- Shares one vacuum line between two valves, one for each hand of a wafer robot.
- Supply is 80 kPa below the room. A hand left open may draw no more than about 6 l/min, so that the other keeps its wafer.
- The valves are 15 wide and sit on the front face. From each valve's centre: supply port at (0, −6), outlet at (0, 4), M2.5 screws at (−4.5, −12) and (4.5, −0.5), reaching 6 in. The body ends at y −15.5.
- All fittings are M5 and point to +y: one supply fitting, 12 across flats, and a filter for each hand, 10 across flats.
- The block is held on a sheet by two M4 screws at (±20, −20.5) from the point midway between the valves. Their heads are 7 across.
- Clean, dry air; 300 a year.

All passages are straight drillings in one milled 6061 block, 52 × 46 × 18. The supply enters in the middle and meets a 4.2 cross gallery under both valves; a plug closes the gallery's open end.

The valves stand 26 apart because of the fittings. Over corners the supply's hexagon is 13.9 and a filter's 11.5, so neighbours need 12.7 between centres and get 13.

Between gallery and valve the hole narrows from 2 to 0.8. With choked flow that passes about 0.5 mm² × 0.2 l/s per mm² × 0.8 = 0.08 l/s, or 5 l/min. The restriction is short, so a small drill can make it from the valve face.

The valve screws' holes end 1 above the gallery's top. The M4 heads clear the valve bodies by 1.5.

The part in build123d (millimetres):

```python
"""Manifold. The middle port feeds a cross gallery under both valves, and each valve through an orifice. All ports are M5."""

import math
from types import SimpleNamespace
from build123d import *

UP, DOWN = 1, -1
CENTRE = [(0, 0)]


def grid(xs, ys):
    return [(x, y) for x in xs for y in ys]


def pair(offset, middle=0):
    return middle - offset, middle + offset


PITCH = {2.5: 0.45, 3: 0.5, 4: 0.7, 5: 0.8, 6: 1}
CLEAR = {2.5: 2.9, 3: 3.4, 4: 4.5, 5: 5.5, 6: 6.6}
MANIFOLD = SimpleNamespace(width=52, low=-26, high=20, thick=18, level=7, supply=-6, outlet=4, stations=pair(13), port=6)
ORIFICE, ORIFICE_TOP = 0.8, 11  # throttles each valve's supply, so that an empty fork reads about -20 kPa and a held wafer -80
MANIFOLD_HOLES, VALVE_HOLES = grid(pair(20), [-20.5]), [(-4.5, -12), (4.5, -0.5)]
PORT_D = 2


def rod(d, z0, z1, at=CENTRE, on=Plane.XY, mode=Mode.ADD):
    """Cylinders between two levels of the plane `on`."""
    with Locations(*[on.location * Pos(x, y, (z0 + z1) / 2) for x, y in at]):
        Cylinder(d / 2, abs(z1 - z0), mode=mode)


def bore(d, z0, z1, at=CENTRE, on=Plane.XY):
    rod(d, z0, z1, at, on, Mode.SUBTRACT)


def tap(size, z, depth, at=CENTRE, on=Plane.XY):
    """Blind tapped holes from level z; the drill goes two pitches further. A negative depth goes down."""
    bore(size, z, z + depth, at, on)
    bore(size - PITCH[size], z, z + depth + math.copysign(2 * PITCH[size], depth), at, on)


def drilling(d, mouth, end, at, on=Plane.XY):
    """Blind holes with the drill's point."""
    bore(d, mouth, end, at, on)
    with Locations(*places(at, end, UP if end > mouth else DOWN, on)):
        Cone(0, d / 2, 0.3 * d, align=(Align.CENTER, Align.CENTER, Align.MAX), mode=Mode.SUBTRACT)


def places(at, z, way=DOWN, on=Plane.XY):
    """Where screws stand: heads at level z, shanks pointing `way`."""
    return [on.location * Pos(x, y, z) * Rot(180 * (way == UP), 0, 0) for x, y in at]


def slab(face, z0, z1, on=Plane.XY, mode=Mode.ADD):
    """A flat outline extruded between two levels of the plane `on`."""
    extrude(on.offset(min(z0, z1)).location * face, amount=abs(z1 - z0), dir=on.z_dir, mode=mode)


def joined(bends):
    """A face from corners, each one point or the three points of an arc, with straight lines between."""
    edges = []
    for bend, following in zip(bends, bends[1:] + bends[:1]):
        if len(bend) == 3:
            edges.append(Edge.make_three_point_arc(*bend))
        if (Vector(bend[-1]) - Vector(following[0])).length > 1e-6:
            edges.append(Edge.make_line(bend[-1], following[0]))
    return Face(Wire(edges))


def outline(*corners):
    """A polygon through (x, y) or (x, y, corner radius)."""
    bends = []
    for k, corner in enumerate(corners):
        here = Vector(corner[:2])
        if len(corner) == 2 or not corner[2]:
            bends.append([here])
            continue
        back, ahead = ((Vector(corners[(k + step) % len(corners)][:2]) - here).normalized() for step in (-1, 1))
        half = math.acos(back.dot(ahead)) / 2
        run, bulge = corner[2] / math.tan(half), corner[2] / math.sin(half) - corner[2]
        bends.append([here + back * run, here + (back + ahead).normalized() * bulge, here + ahead * run])
    return joined(bends)


def oblong(xs, ys, radius=0):
    return outline((xs[0], ys[0], radius), (xs[1], ys[0], radius), (xs[1], ys[1], radius), (xs[0], ys[1], radius))


def around(middle, points):
    return [(middle[0] + x, middle[1] + y) for x, y in points]


m, core = MANIFOLD, 5 - PITCH[5]
with BuildPart() as block:
    slab(oblong(pair(m.width / 2), (m.low, m.high)), 0, m.thick)
    bore(CLEAR[4], 0, m.thick, MANIFOLD_HOLES)
    drilling(core, m.width / 2, m.stations[0] - 1.2, [(m.supply, m.level)], Plane.YZ)
    bore(5, m.width / 2 - m.port, m.width / 2, [(m.supply, m.level)], Plane.YZ)
    for x, end in ((0, m.supply + 1), *grid(m.stations, [m.outlet - 1.5])):
        drilling(core, -m.high, -end, [(x, m.level)], Plane.XZ)
        bore(5, -m.high, m.port - m.high, [(x, m.level)], Plane.XZ)
    for x in m.stations:
        bore(PORT_D, m.level, m.thick, [(x, m.outlet)])
        drilling(PORT_D, m.thick, ORIFICE_TOP, [(x, m.supply)])
        bore(ORIFICE, m.level, ORIFICE_TOP, [(x, m.supply)])
        tap(2.5, m.thick, -7, around((x, 0), VALVE_HOLES))

result = block.part
```
